The boom of a small hoist has two side plates, 46 mm deep, 3 mm thick and 24 mm apart, and a 3 mm strip along its outer edge. Its inner edge is open, and this part has to make it stiff in twist. From the centre of the boom's bend, the inner edge runs up a straight 294 mm behind, round a quarter circle of 294 mm radius, and forward. A solid foot ends 240.5 mm below the centre. Up to 198 mm below the centre, the boom's mount lies flat against the inner edge. Four sheaves, 36 mm across and 10 wide, run on a line of 317 mm radius: one on the rear straight 221 mm below the centre, two on the bend at 25° and 67° above horizontal, and one 42 mm ahead of the centre. All must go in from the inner side. The hook carries 30 kg from the last sheave; every 10 N of sideways swing there twists the rear straight with 3.6 N m. The boom is welded and painted, for outdoor work, at five a year.

An open channel twists easily, and a closed box doesn't. A 2 mm strip between the side plates raises the torsion constant from about 1,000 to 107,000 mm⁴ away from any openings, so thicker metal would gain little.

The strip is 6061, like a weldable boom should be. It is laser-cut flat, 24 mm wide, and rolled to the bend, which needs no tool of its own. It is welded in along its edges. Where the mount lies against them, the seams are ground flush.

The sheaves need openings. Those on the bend get slots 42 × 12 mm, which leave 3 mm at each end of a sheave and 1 mm at each side, with 6 mm of strip still standing along both edges. The lowest slot is open toward the foot. The strip ends 16 mm ahead of the bend's centre, 8 mm short of the last sheave's rim, so that sheave goes in past its end and the rope can leave. The slots are deburred by hand.

The model, in CadQuery:

```python
"""Boom belly. Makes the boom a closed box, stiff in twist; three of the sheaves go in through its slots. The centre of the bend lies at x = 272, z = 236; x points ahead and z up"""

from math import cos, radians, sin
import cadquery as cq

MOUNT = (22, 70, 76)
BOOM_DEPTH = 46
BOOM_WIDTH = 30
BOOM_SHEET = 3
BOOM_R = 317
BOOM_RISE = 236
BOOM_X = -MOUNT[0] - BOOM_DEPTH / 2
BOOM_CENTRE = (BOOM_X + BOOM_R, BOOM_RISE)
BOOM_GAP = BOOM_WIDTH - 2 * BOOM_SHEET
BOOM_FOOT_TOP, BELLY, BELLY_END, BELLY_SLOT = -4.5, 2, 288, (42, 12)  # a strip closes the boom up to the last sheave
SHEAVE_ANGLES = (25, 67)
SHEAVES = [(BOOM_X, 15), *[(BOOM_CENTRE[0] - BOOM_R * cos(radians(a)), BOOM_RISE + BOOM_R * sin(radians(a))) for a in SHEAVE_ANGLES]]


def polar(r, angle, about=(0, 0)):
    return (about[0] + r * cos(radians(angle)), about[1] + r * sin(radians(angle)))


def window(width, height, r):
    return cq.Sketch().rect(width, height).vertices().fillet(r)


inside, (long, wide) = BOOM_R - BOOM_DEPTH / 2, BELLY_SLOT
outside = inside + BELLY
belly = (
    cq.Workplane("XZ")
    .moveTo(BOOM_CENTRE[0] - outside, BOOM_FOOT_TOP)
    .lineTo(BOOM_CENTRE[0] - outside, BOOM_RISE)
    .threePointArc(polar(outside, 135, BOOM_CENTRE), (BOOM_CENTRE[0], BOOM_RISE + outside))
    .lineTo(BELLY_END, BOOM_RISE + outside)
    .lineTo(BELLY_END, BOOM_RISE + inside)
    .lineTo(BOOM_CENTRE[0], BOOM_RISE + inside)
    .threePointArc(polar(inside, 135, BOOM_CENTRE), (BOOM_CENTRE[0] - inside, BOOM_RISE))
    .lineTo(BOOM_CENTRE[0] - inside, BOOM_FOOT_TOP)
    .close()
    .extrude(BOOM_GAP / 2, both=True)
)

bottom, top = BOOM_FOOT_TOP - 5, SHEAVES[0][1] + long / 2
belly = belly.cut(
    cq.Workplane("YZ", origin=(BOOM_X, 0, (bottom + top) / 2))
    .placeSketch(window(wide, top - bottom, 2))
    .extrude(BOOM_DEPTH)
)
for (x, z), angle in zip(SHEAVES[1:], SHEAVE_ANGLES):
    seat = cq.Plane(origin=(x, 0, z), xDir=(0, 1, 0), normal=(cos(radians(angle)), 0, -sin(radians(angle))))
    belly = belly.cut(cq.Workplane(seat).placeSketch(window(wide, long, 2)).extrude(BOOM_DEPTH))

result = belly
```
